Two power sockets of one polarity in a 51.2 V battery module have to be joined to each other and to one pole of the breaker below them. The conductor carries 80 A continuously to the breaker, and up to 120 A from socket to socket when modules are linked.

Datum: the breaker's middle, x sideways, y up, in mm.

- Sockets: M6 threads at x = 24, y = 150 and 190, with flat contact faces 13 across.
- Breaker: pole at x = 13.5, upper end at y = 42.5. Its clamp is 11 wide and 15 deep, opens to 5, and has its middle 1.5 behind the sockets' contact faces.
- An insulating cover surrounds the conductor: free from x = 1 to 37 and up to y = 203. Its lower wall, y = 43 to 45, has a slot 14 wide in line with the pole.
- The other polarity is the mirror image about x = 0.
- Two per module, 20,000 a year.

The clamp's middle lies 1.5 mm behind the contact faces, so a flat bar 3 mm thick meets both without a bend. Having no bend, it can also be turned over for the other polarity, and one blanking die makes both. I use ETP copper for its conductivity and tin it, so that the clamped and bolted joints do not oxidise.

The tongue is 10 mm wide for the 11 mm clamp and enters 13 of its 15 mm. It is the narrowest section for the breaker's current: 80 / (10 x 3) = 2.7 A/mm². It stays narrow for 5 mm outside the breaker, until it has passed the cover's slot.

From there the bar widens at 45 degrees and shifts over to the sockets' line, where it is 20 mm wide. Beside a 6.6 mm bolt hole, 13.4 x 3 = 40 mm² remain, which is 3.0 A/mm² at 120 A. The wide part keeps 3 mm from the cover's side, and all corners are rounded to 2 mm.

CAD program (FreeCAD, mm):

```python
"""Socket bar. Joins the two sockets of one polarity; its tongue enters the breaker, whose middle is the origin."""

import FreeCAD as App
import Part
from FreeCAD import Vector

CLEAR = {3: 3.4, 4: 4.5, 5: 5.5, 6: 6.6, 8: 9}
PANEL_Y = 30
BREAKER_AT = (PANEL_Y, 235)
BREAKER_POLE = 27
BREAKER_H = 85
SOCKET_OFF, SOCKET_Z = 24, (385, 425)  # angled plugs point down from the lower sockets and up from the upper ones
SOCKET_BAR_W, SOCKET_BAR_T, TONGUE_W, TONGUE_IN, TONGUE_OUT = 20, 3, 10, 13, 5
BAR_R = 2


def holes(shape, places, d):
    """Round holes through the bar."""
    return shape.cut([Part.makeCylinder(d / 2, SOCKET_BAR_T + 2, Vector(x, y, -SOCKET_BAR_T / 2 - 1)) for x, y in places])


pole, tip = BREAKER_POLE / 2, BREAKER_H / 2 - TONGUE_IN
low, high = (z - BREAKER_AT[1] for z in SOCKET_Z)
neck, inner, outer = BREAKER_H / 2 + TONGUE_OUT, SOCKET_OFF - SOCKET_BAR_W / 2, SOCKET_OFF + SOCKET_BAR_W / 2
left, right, end = pole - TONGUE_W / 2, pole + TONGUE_W / 2, high + SOCKET_BAR_W / 2
flare = neck + outer - right
points = [(left, tip), (right, tip), (right, neck), (outer, flare), (outer, end), (inner, end), (inner, flare + inner - left), (left, flare)]
outline = Part.makePolygon([Vector(x, y, -SOCKET_BAR_T / 2) for x, y in points + points[:1]])
bar = Part.Face(outline).extrude(Vector(0, 0, SOCKET_BAR_T))
bar = bar.makeFillet(BAR_R, [e for e in bar.Edges if e.BoundBox.ZLength > SOCKET_BAR_T / 2])
bar = holes(bar, [(SOCKET_OFF, low), (SOCKET_OFF, high)], CLEAR[6])

result = bar
Part.show(result)
```
